Design the wall, 1,800 a year, that carries one side of seven microplate levels in a removable rack and joins the rack's foot to its top. From the rack's bottom and the middle of the wall's length, foot and top are 8 mm plates, 100 mm long, with M3 threads at -40, 0 and +40 mm, 4 and 540 mm up; the ledges' upper faces lie at 24 mm and every 69 mm above, and each ledge has a 58 x 16 mm leg outside the wall, with 3.1 mm holes at ±18 mm, 10 mm below its face, and passes inward through the wall over the same length. Boxes up to 60 mm high run 0.76 mm from the wall's inner face, the next rack's space begins 11.1 mm outside that face at the wall's inner end, lifting pulls each wall with 30 N, and the rack is autoclaved at 121 °C and dried at 160 °C.

Stainless 304 bears washing, steam and 160 °C without a coating. The wall is laser-cut from 1 mm sheet, bent and polished.

Both long edges turn outward as 9 mm flanges, which leaves the inside smooth and ends 2.1 mm short of the next rack's space. Beside the windows only 13 mm of sheet remains. Flat, such a strip has a second moment of 1.1 mm⁴; with its flange it has about 140 mm⁴, so it does not bow into the plates' 0.76 mm of play.

Each level has a window 74 mm wide, from 2 mm below the ledge's face to 52 mm above it. Its 7 mm corners leave 60 mm of straight lower edge for the ledge's 58 mm to pass. The windows take about 2.3 N off each wall, which helps whoever lifts the rack. A band at least 15 mm high under each level's window carries the ledge's two rivets. Their holes are countersunk inside, because a raised rivet tail would catch the tallest boxes.

The model, in FreeCAD:

```python
"""Stacker side."""

import FreeCAD as App
import Part
from FreeCAD import Vector

FRONT = Vector(0, -1, 0)
CLEAR = {2: 2.4, 2.5: 2.9, 3: 3.4, 4: 4.5, 5: 5.5, 6: 6.6}
STACKER_H = 544
STACKER_FRONT = 50
END_T = 8
WALL = 1
WALL_FLANGE = 9
LEVELS, LEVEL_PITCH, FIRST_LEVEL = 7, 69, 24
LEDGE_Z = [FIRST_LEVEL + LEVEL_PITCH * k for k in range(LEVELS)]
RIVET_X, RIVET_DROP, RIVET_HOLE, RIVET_SINK = (-18, 18), 10, 3.1, 4.3  # domed outside; their tails are flush inside
WINDOW_W, BAND, TOP_WINDOW = 74, (-17, -2), (501, 523)
SIDE_SCREWS = [(x, z) for x in (-40, 0, 40) for z in (END_T / 2, STACKER_H - END_T / 2)]


def folded(half_width, flange, t, height):
    """Sheet of thickness t with inside radii of t."""
    def block(inset, radius):
        box = Part.makeBox(2 * (half_width - inset), flange - inset, height, Vector(inset - half_width, inset, 0))
        corners = [e for e in box.Edges if e.BoundBox.ZLength > height / 2 and e.CenterOfMass.y < flange / 2]
        return box.makeFillet(radius, corners)

    return block(0, 2 * t).cut(block(t, t))


def window(low, high):
    box = Part.makeBox(WINDOW_W, WALL, high - low, Vector(-WINDOW_W / 2, 0, low))
    return box.makeFillet(7, [e for e in box.Edges if e.BoundBox.YLength > WALL / 2 and e.Length < 2 * WALL])


side = folded(STACKER_FRONT, WALL_FLANGE, WALL, STACKER_H)

cuts = [window(low, high) for low, high in [(z + BAND[1], z + LEVEL_PITCH + BAND[0]) for z in LEDGE_Z] + [TOP_WINDOW]]
for x, z in SIDE_SCREWS:
    cuts.append(Part.makeCylinder(CLEAR[3] / 2, WALL, Vector(x, 0, z), -FRONT))
for x in RIVET_X:
    for z in LEDGE_Z:
        place = Vector(x, 0, z - RIVET_DROP)
        cuts.append(Part.makeCylinder(RIVET_HOLE / 2, 2 * WALL, place, -FRONT))
        cuts.append(Part.makeCone(RIVET_SINK / 2, 0, RIVET_SINK / 2, place, -FRONT))

result = side.cut(cuts).removeSplitter()
Part.show(result)
```
